A fixed steel pin, 2.0 mm m6, carries two gears in a small servo. Each of its ends sits in a plastic housing part and needs something harder to sit in. We need 20,000 a year, two for each servo.

- Load on the worse end: 215 N across the pin, in brief peaks. The plastic should see no more than about 25 MPa.
- The pin is slid in by hand at one end and found blind at the other.
- A gear's end face runs 0.1 mm from this part's face and may rub on it, but must not touch the plastic, which lies 0.15 mm lower.
- From that face to the far side of the plastic is 3.1 mm at the tighter end, of which 0.7 mm must stay plastic.
- The part must not turn or creep out. Grease, dust, up to about 80 °C.

Free-cutting brass turns quickly from bar at 20,000 a year, and a steel gear face can rub on it with grease. The bush is moulded into the plastic, and has a diamond knurl so that it can neither turn nor creep out: a smooth outside would be gripped only by the plastic's shrinkage. The knurl has 0.5 mm pitch and grooves 0.2 mm deep, measures 5.0 mm over its tips, and runs from 0.5 mm below the face to the far end. The plain rim above it lets the mould seal, so that no plastic runs up the grooves to the gear.

Its size follows from the plastic. The outside is 5.0 mm and the length 2.3 mm, of which 2.15 mm is buried: 215 / (5 x 2.15) = 20 MPa. The length also leaves 0.8 mm of plastic behind it at the tighter end.

The bore is reamed to 2.01 mm, so the pin slides in with a few micrometres of play. A countersink, 2.4 mm across at the face, leads the pin in where nobody can see it. The rest of the flat face is the gear's thrust face.

The model, in FreeCAD:

```python
"""Centre bush, knurled to be moulded in. z = 0 is the face toward the gear."""

import FreeCAD as App
import Part
from FreeCAD import Vector

BORE_CHAMFER = 0.2
BUSH_OUTER, BUSH_LENGTH = 5.0, 2.3
BUSH_BORE = 2.01
KNURL_RIM, KNURL_DEPTH = 0.5, 0.2  # the rim below the face stays plain
KNURL_ANGLE, KNURL_GROOVES = 30, 27  # 27 grooves each way lie 0.5 apart


def bush_room(outer, length):
    """What a bush that is moulded in takes up, below its face."""
    return Part.makeCylinder(outer / 2, length, Vector(0, 0, -length))


def countersink(d, z_mouth, way):
    """A 90 degree cone that is d across at z_mouth, and points up (1) or down (-1)."""
    return Part.makeCone(d / 2, 0, d / 2, Vector(0, 0, z_mouth), Vector(0, 0, way))


def knurl_grooves(outer, length, lean):
    """Those grooves of the diamond knurl that lean one way, from the plain rim to the far end.

    They are drawn straight, as the corner of a square bar cuts them: 0.2 deep halfway down, and 0.14 at their ends.
    """
    bar = 1.6 * KNURL_DEPTH
    groove = Part.makeBox(bar, bar, 2 * length, Vector(0, 0, -length))
    groove.Placement = App.Placement(
        Vector(outer / 2 - KNURL_DEPTH, 0, -(KNURL_RIM + length) / 2),
        App.Rotation(Vector(1, 0, 0), lean) * App.Rotation(Vector(0, 0, 1), -45),
    )
    below_rim = Part.makeBox(2 * outer, 2 * outer, 2 * length, Vector(-outer, -outer, -KNURL_RIM - 2 * length))
    groove = groove.common(below_rim)
    turns = [(k + 0.25) * 360 / KNURL_GROOVES for k in range(KNURL_GROOVES)]  # a quarter step keeps the crossings off the cylinder's seam
    return [groove.rotated(Vector(0, 0, 0), Vector(0, 0, 1), turn) for turn in turns]


part = bush_room(BUSH_OUTER, BUSH_LENGTH)
part = part.cut(Part.makeCylinder(BUSH_BORE / 2, BUSH_LENGTH, Vector(0, 0, -BUSH_LENGTH)))
part = part.cut(countersink(BUSH_BORE + 2 * BORE_CHAMFER, 0, -1))
for lean in (-KNURL_ANGLE, KNURL_ANGLE):
    part = part.cut(knurl_grooves(BUSH_OUTER, BUSH_LENGTH, lean))

result = part.removeSplitter()
Part.show(result)
```
